Leads lie in an open tray beside a gantry loader's arm, and the stretch before their moving chain needs a lid against chips. Heights are from the tray's underside, lengths outward from the beam's centre. The tray is 140 mm wide between the arm's flank and an outer lip 26 mm high, which has M4 nuts at 150 and 520, 16 mm up. The tray begins at 110, and the chain's end bracket at 565. Leads stand up to 55 mm high, and a moving guard passes overhead at 164 mm. Someone may lean a hand on the lid with 50 N. The loader makes 60 of these a year necessary.

The arm's flank already closes one side and the tray the bottom, so the lid needs only a roof and one wall. It is a single angle in 2 mm DC01, laser cut, folded once and powder coated: 141 wide, 105 high and 450 long.

It ends 5 mm before the chain's bracket and leaves 59 mm under the passing guard. That clears the lid but can crush a hand, which needs 100 mm, so nobody may lean here until the drives are off. The door of the user's fence must switch them off before anyone reaches the arm. The wall laps outside the tray's lip and takes two M4 screws, so the lid comes off sideways with the leads in place. The roof stops 1 mm short of the arm, which spares the paint.

With 50 N spread along that free edge it gives about 2 mm. Under a hand at one end only about half the length bears, and it gives about 4 mm, which still leaves over 40 mm above the leads. In 1 mm sheet it would give eight times as much.

The part in CadQuery (millimetres):

```python
"""Duct cover."""

import cadquery as cq

CLEAR = {3: 3.4, 4: 4.5, 5: 5.5, 6: 6.6, 8: 9, 10: 11, 16: 17.5}
SHEET, BEND_R = 2, 2
ARM_W = 80
Y_TRAY_X = -180
Y_TRAY_Y = (-1225, -110)
Y_TRAY_Z = 1952
DUCT_END, DUCT_TOP_Z, DUCT_SCREWS, DUCT_SCREW_Z = -560, 2057, (-150, -520), 1968

x0, high = Y_TRAY_X - SHEET, DUCT_TOP_Z - Y_TRAY_Z
x1 = -ARM_W / 2 - 1
outer_r = BEND_R + SHEET

duct = (
    cq.Workplane("XZ", origin=(0, Y_TRAY_Y[1], 0))
    .moveTo(x1, high)
    .lineTo(x0 + outer_r, high)
    .tangentArcPoint((-outer_r, -outer_r))
    .lineTo(x0, 0)
    .lineTo(x0 + SHEET, 0)
    .lineTo(x0 + SHEET, high - outer_r)
    .tangentArcPoint((BEND_R, BEND_R))
    .lineTo(x1, high - SHEET)
    .close()
    .extrude(Y_TRAY_Y[1] - DUCT_END)
)

screw_holes = (
    cq.Workplane("YZ", origin=(x0, 0, 0))
    .pushPoints([(y, DUCT_SCREW_Z - Y_TRAY_Z) for y in DUCT_SCREWS])
    .circle(CLEAR[4] / 2)
    .extrude(SHEET)
)

result = duct.cut(screw_holes)
```
